- Hinge arm between a skate's chassis and its trailing battery box. It also limits the box's swing.
- Datum: the hinge axis.
- Chassis: a flat upright wall 16 mm ahead of the axis; a shoulder screw, 10 mm across and 10 mm long, carries the arm beside a fixed lug.
- Box: front wall of 2 mm sheet, 17.5 mm behind the axis. The arm is welded to it, and to a brace, 36 mm high and 6 mm thick, that lies along the wall and leads the arm's moment to the corner of the box.
- Swing: 6° up over bumps, 3° down into dips, then a firm stop against the chassis wall.
- When the machine is lifted, the 20 kg box hangs from two arms, its centre of mass up to 140 mm behind the axis.
- Indoor dirt, no lubrication.
- 600 a year.

The arm can be its own stop, so no extra piece is needed. It is 36 mm high, and its two front corners meet the chassis wall at the ends of the swing. For 3° down the lower corner lies (16 − 18 sin 3°) / cos 3° = 15.1 mm ahead of the axis; for 6° up the upper one lies 14.2 mm ahead. The front edge is therefore slightly slanted.

A hanging box loads each arm with 20 × 9.81 × 0.14 / 2 = 14 N·m. The lower corner, at the stop 17.2 mm under the axis, then presses on the wall with about 800 N. In a section of 36 × 6 mm that is only 11 MPa, so S235 does.

At 6 mm thick, the arm leaves 4 mm of the screw's shoulder for side play. The hole is 10.3 mm, loose enough to run dry. The shape is laser-cut and tumbled.

The model, in FreeCAD:

```python
"""Tongue. Its front corners meet the chassis wall at the ends of the swing; the lower one carries the box when the mover is lifted.

It is drawn lying on its side: the hinge axis is z, x points to the box and y points up.
"""

import math
import FreeCAD as App
import Part
from FreeCAD import Vector

HALF_L = 188
BOX_T = 2
BOX_FRONT = 219
LID_PLAY = 0.5  # between the box's front wall and the lip of its lid, for the coats and the bends' scatter
TRAY_FRONT = BOX_FRONT + BOX_T + LID_PLAY
HINGE_Y = 204
HINGE_HOLE = 10.3
HINGE_SWING = (-3, 6)  # the box follows dips and bumps of the floor
TONGUE_H, TONGUE_T = 36, 6

gap, tail, half = HINGE_Y - HALF_L, TRAY_FRONT - HINGE_Y, TONGUE_H / 2
heel, toe = ((gap - half * math.sin(abs(a))) / math.cos(a) for a in map(math.radians, HINGE_SWING))

outline = Part.makePolygon([
    Vector(-heel, -half, 0),
    Vector(tail, -half, 0),
    Vector(tail, half, 0),
    Vector(-toe, half, 0),
    Vector(-heel, -half, 0),
])
tongue = Part.Face(outline).extrude(Vector(0, 0, TONGUE_T))
tongue = tongue.cut(Part.makeCylinder(HINGE_HOLE / 2, TONGUE_T + 2, Vector(0, 0, -1)))

result = tongue
Part.show(result)
```
